Design one long side wall of a hood that keeps rain and fingers off a trolley's gear motor, 60 a year. Measured from the hood's middle at deck level, the roof's edge is 76.8 mm out and 175 mm up, the 585 mm long hood's end walls are 103.8 mm out at the foot, and M6 deck bolts stand 122 mm out at −275, 0 and 275 mm along. An 8 mm brake lever passes through the wall 97.5 mm toward the left end, seen from outside, and 80 mm up, swings 16 mm farther that way when pulled, and may sit 2 mm lower or 8 mm higher after chain tensioning; a sliding cover plate over it uses two M4 screws 56 mm apart, level with each other.

The wall carries little load, so 1.2 mm DC01 is enough, stiffened by its own folded foot. It is laser-cut, folded once and welded to the roof and ends. The wall leans from the roof's edge to the foot, which then runs out to 135 mm and takes three 6.6 mm bolt holes.

The lever needs a window for both its swing and the tensioning range. With 3 mm round an 8 mm lever, that makes 16 + 14 = 30 mm along the wall and 10 + 14 = 24 mm up it. The window is centred on the middle of both movements, about 105 mm along and 83 mm up, so one opening serves every chain setting.

Thin sheet holds too little thread for M4. Two 5.4 mm holes, 28 mm either side of the window's centre, therefore take clinch nuts for the cover plate.

The part in build123d (millimetres):

```python
"""Hood lever side."""

import math
from build123d import *

OVER = Rot(180, 0, 0)
CLEAR = {3: 3.4, 4: 4.5, 5: 5.5, 6: 6.6, 8: 9, 10: 11, 12: 13.5}
CLINCH = {3: (4.2, 6.3, 1.5), 4: (5.4, 7.9, 2), 5: (6.4, 8.7, 2), 6: (8.7, 11, 4)}  # clinch nut: shank, body, height
FLANGE_D = 244
BLOCK_H = 42.9
DECK_T = 3
AXLE_X, AXLE_Z = 465, FLANGE_D / 2
TUBE_H = 40
FRAME_Z = AXLE_Z + BLOCK_H + DECK_T
DECK_Z = FRAME_Z + TUBE_H + DECK_T
CHAIN_CENTRES = 169.3
MOTOR_Y, MOTOR_Z = -500, AXLE_Z + CHAIN_CENTRES
GEAR_L = 118
MOTOR_L = 130
BRAKE_PIVOT, RELEASE_TURN = 32, 10  # hand release
LEVER_D = 8
TENSION = (-2, 8)  # travel of the motor in the bracket's slots: down to close the chain, up for 2.3% of wear
SHEET, BEND_R = 1.2, 1.2
HOOD_X, HOOD_Y = -463, -317.5
HOOD_L, HOOD_H, HOOD_TOP_W, HOOD_BASE_W, HOOD_FOOT_W = 585, 175, 156, 210, 270
HOOD_BOLT_X, HOOD_BOLT_PITCH = 122, 275
LEVER_ROOM = 3  # round the brake lever in the wall's window, wherever the chain's tension puts the motor
LEVER_SCREWS = 56


def folded(line, t=SHEET, r=BEND_R):
    """Section of a folded sheet. The line runs along one face, from edge to edge; the metal lies to its left."""
    near = [Vector(*p) for p in line]
    ways = [(b - a).normalized() for a, b in zip(near, near[1:])]
    lefts = [Vector(-w.Y, w.X) for w in ways]
    mitres = [lefts[0], *[(a + b) / (1 + a.dot(b)) for a, b in zip(lefts, lefts[1:])], lefts[-1]]
    far = [p + m * t for p, m in zip(near, mitres)]
    outside = [u.cross(v).Z > 0 for u, v in zip(ways, ways[1:])]
    with BuildSketch() as section:
        with BuildLine():
            FilletPolyline(*near, radius=[r + t * o for o in outside])
            FilletPolyline(*far, radius=[r + t * (not o) for o in outside])
            Line(near[0], far[0])
            Line(near[-1], far[-1])
        make_face()
    return section.sketch


def facing(origin, out, x=None):
    """A place whose z points out; on a wall its y points up, unless x is given."""
    return Plane(origin, x_dir=x or Vector(0, 0, 1).cross(Vector(out)), z_dir=out).location


def grid(x_pitch, y_pitch, z=0, columns=2, rows=2):
    return [Pos((i - (columns - 1) / 2) * x_pitch, (j - (rows - 1) / 2) * y_pitch, z) for i in range(columns) for j in range(rows)]


def up(height):
    return Pos(0, 0, height)


GEARHEAD = facing((-AXLE_X, MOTOR_Y, MOTOR_Z), (0, -1, 0))
MOTOR = GEARHEAD * Pos(0, 0, -GEAR_L)
BRAKE = MOTOR * Pos(0, 0, -MOTOR_L) * OVER
HOOD = Pos(HOOD_X, HOOD_Y, DECK_Z)
HOOD_HOLES = grid(2 * HOOD_BOLT_X, HOOD_BOLT_PITCH, rows=3)
ROOF_HALF, TOE_HALF = HOOD_TOP_W / 2 - SHEET, HOOD_BASE_W / 2 - SHEET
WALL_TOP, WALL_TOE = Vector(ROOF_HALF, 0, HOOD_H - 0.2), Vector(TOE_HALF, 0, 0)
WALL_OUT = (WALL_TOE - WALL_TOP).normalized().cross(Vector(0, 1, 0))
LEFT_WALL = HOOD * Rot(0, 0, 180)
RELEASE = LEFT_WALL.inverse() * BRAKE * up(BRAKE_PIVOT)
GATE = facing(WALL_TOE + (WALL_TOP - WALL_TOE) * (RELEASE.position.Z / WALL_TOP.Z) + WALL_OUT * SHEET + Vector(0, RELEASE.position.Y, 0), WALL_OUT, (0, -1, 0))
LEVER_THROW = round((GATE.position.X - RELEASE.position.X) * math.tan(math.radians(RELEASE_TURN)), 1)
LEVER_COVER_AT = GATE * Pos(LEVER_THROW / 2, 0)
LEVER_WINDOW = LEVER_COVER_AT * Pos(0, -sum(TENSION) / 2)  # about the middle of the motor's travel; y runs down the wall
LEVER_HOLES = grid(LEVER_SCREWS, 0, rows=1)


def make_hood_side():
    """A sloping wall with its foot."""
    with BuildPart() as side:
        with BuildSketch(Plane.XZ):
            add(folded([(ROOF_HALF, WALL_TOP.Z), (TOE_HALF, 0), (HOOD_FOOT_W / 2, 0)]))
        extrude(amount=HOOD_L / 2, both=True)
        with Locations(*HOOD_HOLES):
            Hole(CLEAR[6] / 2)
    return side.part


clear = LEVER_D + 2 * LEVER_ROOM
with BuildPart() as side:
    add(make_hood_side())
    with BuildSketch(Plane(LEVER_WINDOW)):
        RectangleRounded(LEVER_THROW + clear, TENSION[1] - TENSION[0] + clear, LEVER_ROOM)
        with Locations(*LEVER_HOLES):
            Circle(CLINCH[4][0] / 2)
    extrude(amount=-2 * SHEET, mode=Mode.SUBTRACT)

result = side.part
```
